Design the body that holds a satellite's sixteen lithium cells, keeps them at one temperature and carries them through a 20 g launch in any direction. Four a year.

Datum: centre of the insulating sheet on which it stands, z up.
- Cells: 18.4 mm across, 65 mm long, 48 g each, bonded in, in four rows of four. Neighbouring pairs point opposite ways.
- Strips 0.3 mm thick are welded across the cell ends, top and bottom. They must touch neither the block nor the sheets.
- Below: four M3 screws at x ±38.5, y ±38.5, reaching up to 6 mm in.
- Above: a second sheet and a circuit board, on four M3 screws at the same places, reaching 7.4 mm in.
- A foil heater, 70 x 50 mm, is bonded to the +y side.

Leads around the pack leave a room 85 mm square and 70 mm high. The pack works in vacuum, so no air carries its heat away.

In vacuum the cells share heat almost only through what touches them, so the holder is aluminium and not plastic. At four a year it is milled and drilled from solid.

Sixteen bores of 18.75 mm leave 0.17 mm of bond round each cell. A pitch of 19.4 mm leaves 0.65 mm of metal between bores, and the block is 84 mm square.

The strips need room at both ends. Four pillars, 6.6 mm thick and 67 mm high, carry the sheets, while the body between them stops 2.5 mm short at each end. The cells sit 1 mm inside the pillar ends: a strip then clears the sheet by 0.7 mm and the body by 1.5 mm. Hard anodising insulates the metal as a second barrier.

Each pillar is tapped M3, 8.5 mm deep, from both ends. Cells and block pull with about 1.2 kg x 196 m/s² = 235 N, little for four screws.

The model, in build123d:

```python
"""Battery block."""

from build123d import *

PITCH = {2: 0.4, 2.5: 0.45, 3: 0.5, 4: 0.7, 5: 0.8}


def square(xs, ys):
    return [(x, y) for x in xs for y in ys]


def both(*values):
    return [s * v for v in values for s in (-1, 1)]


BATTERY_SIDE = 84
BATTERY_HIGH = 67
BATTERY_RELIEF = 2.5
BATTERY_HOLES, PILLAR_D = square(both(38.5), both(38.5)), 6.6
CELL_BORE = 18.75
CELL_PITCH = 19.4
BATTERY_CELLS = square(*[[(k - 1.5) * CELL_PITCH for k in range(4)]] * 2)
FLIP = Rot(180, 0, 0)
UP, DOWN = (Align.CENTER, Align.CENTER, Align.MIN), (Align.CENTER, Align.CENTER, Align.MAX)


def on(place, points, z=0, under=False):
    """Places at the points of a face, z above it; under: they look the other way."""
    return [place * Pos(x, y, z) * (FLIP if under else Pos()) for x, y in points]


def level(points, z=0, under=False):
    return on(Pos(), points, z, under)


def bore(places, *steps):
    """Holes that go down from the places: a diameter and a depth for each step."""
    with Locations(*places):
        for d, deep in steps:
            Cylinder(d / 2, deep, align=DOWN, mode=Mode.SUBTRACT)


def tap(places, m, deep):
    bore(places, (m, deep), (m - PITCH[m], deep + 3 * PITCH[m]))


def slab(wide, long, corner, z0, z1, at=((0, 0),), mode=Mode.ADD):
    with BuildSketch(Plane.XY.offset(z0), mode=Mode.PRIVATE) as outline:
        with Locations(*at):
            RectangleRounded(wide, long, corner) if corner else Rectangle(wide, long)
    extrude(outline.sketch, amount=z1 - z0, mode=mode)


def disc(d, z0, z1, at=((0, 0),), mode=Mode.ADD):
    with Locations(*level(at, z0)):
        Cylinder(d / 2, z1 - z0, align=UP, mode=mode)


with BuildPart() as block:
    slab(BATTERY_SIDE, BATTERY_SIDE, 3, BATTERY_RELIEF, BATTERY_HIGH - BATTERY_RELIEF)
    disc(CELL_BORE, 0, BATTERY_HIGH, BATTERY_CELLS, Mode.SUBTRACT)
    disc(PILLAR_D, 0, BATTERY_HIGH, BATTERY_HOLES)
    tap(level(BATTERY_HOLES, BATTERY_HIGH) + level(BATTERY_HOLES, 0, True), 3, 8.5)

result = block.part
```
